On top of a servo motor, two M23 receptacles need a housing that holds them side by side, pointing toward the shaft end. Taking the middle of the front face at its foot as datum, their axes lie at ±14 mm and 16.7 mm up; each has a 25 mm square flange, four M2.5 screws on a 19.8 mm square, a 20 mm tail 3 mm long and a 16 mm insert with leads. The leads drop into the motor through ways of 17 x 9 and 18 x 9 mm centred at ±10.5 mm, 29.8 back. Four M3 threads in the motor's pad stand at ±25.7, 10 back, and ±24.7, 34.5 back. A 1 mm soft gasket lies between, to be squeezed by a fifth. The machine leaves 38 mm of height. IP54; 6,000 a year.

A hollow box with walls of about 3 mm is natural work for pressure die casting, here in A380. The foot and the front face are milled, because both seal.

The box is 57 mm wide, 39 long over the gate's land and 30.5 high over its feet. A 0.8 mm foot under each screw stops it on the pad, so the 1 mm gasket is squeezed by 20% however hard the screws are pulled, and the bare feet earth the box. Front and rear screws have different spacing, so it fits one way round only.

The front wall is 3.3 mm thick, too thin for M2.5 holes threaded 4.5 mm deep. Two ribs back the inner screws, and the outer ones run into solid metal beside the 40 mm hollow, so all eight stay blind and dry. Behind each 20 mm bore a cone opens wall and rib to the whole insert. Side slots give the front screws' heads room.

The part in CadQuery (millimetres):

```python
"""Connector box."""

import math
import cadquery as cq

FRAME = 89
STOCK = 0.5  # on the machined faces of the box, which is pressure die cast
WALL_DRAFT = 1
CAST_R = 2
ROOT_R = 1.5
DRILL_POINT = 140
TAPS = {2.5: 0.45, 3: 0.5, 4: 0.7, 5: 0.8, 6: 1.0}  # thread: pitch
PAD_TOP = 45.5
BOX_TOP = 76  # above the shaft
BOX_W, BOX_L = 57, 38
FOOT_H, FOOT_X, FOOT_L = 0.8, 22, 7  # a foot under each screw stops the gasket at 20% squeeze and earths the box
BOX_FOOT = PAD_TOP + FOOT_H
BOX_H = BOX_TOP - BOX_FOOT
BOX_BASE_T, BOX_R, BOX_EDGE_R = 2, 2.5, 0.8
BOX_WALL, BOX_FACE_T, BOX_ROOM_DRAFT = 2.5, 3.3, 1.5
BOX_NOSE_W, BOX_NOSE_L = 46, 6.5  # the base is narrower under the connector plate
BOX_SCREW_X, BOX_SCREW_Y = (25.7, 24.7), (10, 34.5)  # front and rear pair; they differ, so the box fits one way round only
BOX_HOLE, BOX_SLOT = 3.4, 6.4
BOX_SPOTS = [(i * x, y) for i in (1, -1) for x, y in zip(BOX_SCREW_X, BOX_SCREW_Y)]
BOX_ROOM_W, BOX_BAY_W, BOX_BAY_L = 40, 51, 13
BOX_RIB_W, BOX_RIB_L = 5, 6.4  # two ribs keep the inner flange screws' holes blind
LEDGE_W, LEDGE_L = 37, 1
SOCKET_X, SOCKET_UP = 14, 63  # from the shaft
SOCKET_HOLE, SOCKET_HOLE_DEEP, SOCKET_LEAD_IN = 20, 5, 0.3
FUNNEL_DEEP = 3.5  # behind each bore, opens wall and rib to the whole insert
SOCKET_THREAD = (2.5, 4.5, 5.2)
SOCKET_PITCH = 19.8
INSERT_D = 16


def slope(degrees):
    return math.tan(math.radians(degrees))


def turned(points):
    """A half section (radius, z), revolved about z."""
    return cq.Workplane("XZ").polyline(points).close().revolve(360, (0, 0, 0), (0, 1, 0))


def tapped(size, threaded, deep):
    """A blind hole down from z = 0, with the drill's point."""
    drill_r = (size - TAPS[size]) / 2
    return turned([
        (0, 0),
        (size / 2, 0),
        (size / 2, -threaded),
        (drill_r, -threaded),
        (drill_r, -deep),
        (0, -deep - drill_r / slope(DRILL_POINT / 2)),
    ])


def rounded_rect(width, length, radius):
    return cq.Sketch().rect(width, length).vertices().fillet(radius)


def box_footprint():
    """The outline of the box's base and of the pad under it; y runs back from the front face."""
    nose, half = BOX_NOSE_W / 2, BOX_W / 2
    points = [
        (-nose, 0),
        (nose, 0),
        (nose, BOX_NOSE_L),
        (half, BOX_NOSE_L),
        (half, BOX_L),
        (-half, BOX_L),
        (-half, BOX_NOSE_L),
        (-nose, BOX_NOSE_L),
        (-nose, 0),
    ]
    return cq.Sketch().polygon(points).vertices().fillet(CAST_R)


def box_room():
    """The hollow, with a bay between the screws on each side."""
    length = BOX_L - BOX_FACE_T - BOX_WALL - STOCK
    height = BOX_H + STOCK - BOX_WALL
    bay = (
        cq.Workplane("XY", origin=(0, sum(BOX_SCREW_Y) / 2, -STOCK))
        .placeSketch(rounded_rect(BOX_BAY_W, BOX_BAY_L, CAST_R))
        .extrude(height, taper=BOX_ROOM_DRAFT)
    )
    room = (
        cq.Workplane("XY", origin=(0, BOX_FACE_T + length / 2, -STOCK))
        .placeSketch(rounded_rect(BOX_ROOM_W, length, CAST_R))
        .extrude(height, taper=BOX_ROOM_DRAFT)
        .union(bay)
        .faces(">Z").edges().fillet(1)
    )
    for side in (1, -1):
        rib = (
            cq.Workplane("XY", origin=(side * (SOCKET_X - SOCKET_PITCH / 2), 0, -STOCK))
            .placeSketch(rounded_rect(BOX_RIB_W, 2 * BOX_RIB_L, ROOT_R))
            .extrude(BOX_H, taper=-BOX_ROOM_DRAFT)
        )
        room = room.cut(rib)
    return room


def box_feet():
    return (
        cq.Workplane("XY")
        .pushPoints([(side * BOX_W / 2, y) for side in (1, -1) for y in BOX_SCREW_Y])
        .rect(BOX_W - 2 * FOOT_X, FOOT_L)
        .extrude(-FOOT_H)
        .intersect(cq.Workplane("XY").placeSketch(box_footprint()).extrude(-FOOT_H))
    )


def box_casting():
    """z = 0 is the face on the gasket, y = 0 the face that carries the receptacles."""
    nose, rise = 2 * STOCK, BOX_H - BOX_BASE_T  # the nose holds the front face's stock and draft
    slot = BOX_SLOT + 2 * rise * slope(WALL_DRAFT)
    casting = (
        cq.Workplane("XY", origin=(0, (BOX_L - nose) / 2, BOX_BASE_T))
        .rect(BOX_W, BOX_L + nose)
        .extrude(rise, taper=WALL_DRAFT)
        .faces(">Z").edges("not <Y").fillet(BOX_R)
    )
    # Slots for the front screws, open corners for the rear ones
    for side in (1, -1):
        front = (
            cq.Workplane(cq.Plane((side * (BOX_SCREW_X[0] + slot / 2), BOX_SCREW_Y[0], BOX_H), (-1, 0, 0), (0, 0, -1)))
            .slot2D(2 * slot, slot)
            .extrude(rise, taper=WALL_DRAFT)
        )
        rear = (
            cq.Workplane(cq.Plane((side * (BOX_SCREW_X[1] + slot / 2), BOX_SCREW_Y[1] + slot / 2, BOX_H), (-1, 0, 0), (0, 0, -1)))
            .placeSketch(rounded_rect(2 * slot, 2 * slot, slot / 2))
            .extrude(rise, taper=WALL_DRAFT)
        )
        casting = casting.cut(front).cut(rear)
    # The fillet runs on from each rim down the outer walls
    casting = casting.faces(">Z").edges("not %LINE").fillet(BOX_EDGE_R)

    ledge = (
        cq.Workplane("XY", origin=(0, BOX_L, 0))
        .placeSketch(rounded_rect(LEDGE_W, 2 * LEDGE_L, LEDGE_L / 2))  # the gate's land
        .extrude(BOX_BASE_T)
    )
    base = cq.Workplane("XY").placeSketch(box_footprint()).extrude(BOX_BASE_T).union(ledge)
    return casting.union(base).union(box_feet()).cut(box_room())


def on_box_face(tool, points):
    """The tool at each point (x, z from the sockets' middle) of the front face, its z outward."""
    return (
        cq.Workplane("XZ", origin=(0, 0, SOCKET_UP - BOX_FOOT))
        .pushPoints(points)
        .eachpoint(lambda loc: tool.val().moved(loc), True)
    )


front_stock = cq.Workplane("XY", origin=(0, -FRAME / 2, 0)).box(FRAME, FRAME, FRAME)
screw_holes = (
    cq.Workplane("XY", origin=(0, 0, BOX_BASE_T))
    .pushPoints(BOX_SPOTS)
    .circle(BOX_HOLE / 2)
    .extrude(-(BOX_BASE_T + FOOT_H))
)
socket = turned([
    (0, 0),
    (SOCKET_HOLE / 2 + SOCKET_LEAD_IN, 0),
    (SOCKET_HOLE / 2, -SOCKET_LEAD_IN),
    (SOCKET_HOLE / 2, -SOCKET_HOLE_DEEP),
    (INSERT_D / 2, -SOCKET_HOLE_DEEP),
    (INSERT_D / 2 - FUNNEL_DEEP, -SOCKET_HOLE_DEEP - FUNNEL_DEEP),
    (0, -SOCKET_HOLE_DEEP - FUNNEL_DEEP),
])
# The tools are turned about z, which points out of the front face once they are placed
socket_spots = [(side * SOCKET_X, 0) for side in (1, -1)]
thread_spots = [
    (x + i * SOCKET_PITCH / 2, j * SOCKET_PITCH / 2)
    for x, _ in socket_spots
    for i in (1, -1)
    for j in (1, -1)
]

result = (
    box_casting()
    .cut(front_stock)
    .cut(screw_holes)
    .cut(on_box_face(socket, socket_spots))
    .cut(on_box_face(tapped(*SOCKET_THREAD), thread_spots))
)
```
